At the foot of each pull rod in a vacuum breaker, a steel cup holds a stack of disc springs preloaded to 1,500 N; this part closes the cup's mouth and keeps the stack in. Measured inward from the mouth, the cup has an M42 × 1.5 thread 9 mm long, and the 25 mm collar of a drive stud, on which the springs push, must come to rest at 7 mm, while the stud's 13.94 mm shank passes out through the middle and needs guiding there. In each of 10,000 operations the collar lifts off by 3.5 mm and strikes back; a fixed guide stands only 4 mm outside the mouth, and the yearly need is 4,500.

This is a threaded plug that takes the spring's preload and the collar's blow. With only 4 mm free outside the mouth, a hexagon head has hardly any room. So the nut is a plain disc, 7 mm thick, that ends flush with the cup, and a pin spanner turns it by two 4 mm holes, 28 mm apart and 4 mm deep. They are blind, so the face under the collar stays whole.

The bore is reamed to 14 mm, which leaves the stud 0.06 mm of play and makes the nut its guide.

The weakest section runs through the spanner holes. Counting only the 20 mm of full thickness there, the preload bends it with 1,500 / π × 10.75 mm / (20 × 7² / 6) = 31 MPa. That is far below the steel's yield, which leaves a reserve for the blow.

Nothing in the nut's shape keeps it from unscrewing. It stops 2 mm short of the end of the cup's thread, with no shoulder to be tightened against, and each time the collar lifts off, the preload leaves it. The blows could then work it out and let the springs go, so I have its thread set with thread locker, with the nut flush with the mouth. The locker goes on the nut's thread only, because in the bore it would seize the stud.

Thread, bore and faces are all lathe work, so I choose free-cutting steel, and zinc-plate it.

The model, in build123d:

```python
"""Cup nut."""

import math
from functools import cache
from build123d import *

UP = (0, 0, 1)
SIDES = (-1, 1)
ON_BASE = (Align.CENTER, Align.CENTER, Align.MIN)
CUP_THREAD = 42
CUP_NUT_H = 7
SPANNER_HOLE_X = 14


def outline(points):
    """A face through corners (u, v), or (u, v, radius) where the corner is round."""
    if sum(a[0] * b[1] - b[0] * a[1] for a, b in zip(points, points[1:] + points[:1])) < 0:
        points = points[::-1]
    corners = []
    for before, here, after in zip(points[-1:] + points[:-1], points, points[1:] + points[:1]):
        p = Vector(here[:2])
        if len(here) == 2:
            corners.append([p])
            continue
        u, v = (Vector(before[:2]) - p).normalized(), (Vector(after[:2]) - p).normalized()
        half, r = math.acos(u.dot(v)) / 2, here[2]
        corners.append([p + u * (r / math.tan(half)), p + (u + v).normalized() * (r / math.sin(half) - r), p + v * (r / math.tan(half))])
    edges = []
    for corner, following in zip(corners, corners[1:] + corners[:1]):
        if len(corner) == 3:
            edges.append(Edge.make_three_point_arc(*corner))
        if (following[0] - corner[-1]).length > 1e-6:
            edges.append(Edge.make_line(corner[-1], following[0]))
    return Face(Wire(edges))


def half_section(points):
    """The (radius, z) profile of a round piece."""
    return Plane.XZ * outline(points)


def drill(d, depth, way, *places):
    """Holes in the open part, from each place along way."""
    with Locations(*[Plane(p, z_dir=way) for p in places]):
        Cylinder(d / 2, depth, align=ON_BASE, mode=Mode.SUBTRACT)


def rod_section(d, z0, z1, edge=0.5):
    return half_section([(0, z0), (d / 2 - edge, z0), (d / 2, z0 + edge), (d / 2, z1 - edge), (d / 2 - edge, z1), (0, z1)])


@cache
def make_cup_nut():
    with BuildPart() as nut:
        revolve(rod_section(CUP_THREAD, 0, CUP_NUT_H, 1), Axis.Z)  # M42 x 1.5, set with thread locker
        drill(14, CUP_NUT_H, UP, (0, 0, 0))
        drill(4, 4, UP, *[(s * SPANNER_HOLE_X, 0, 0) for s in SIDES])  # for a pin spanner
    return nut.part


result = make_cup_nut()
```
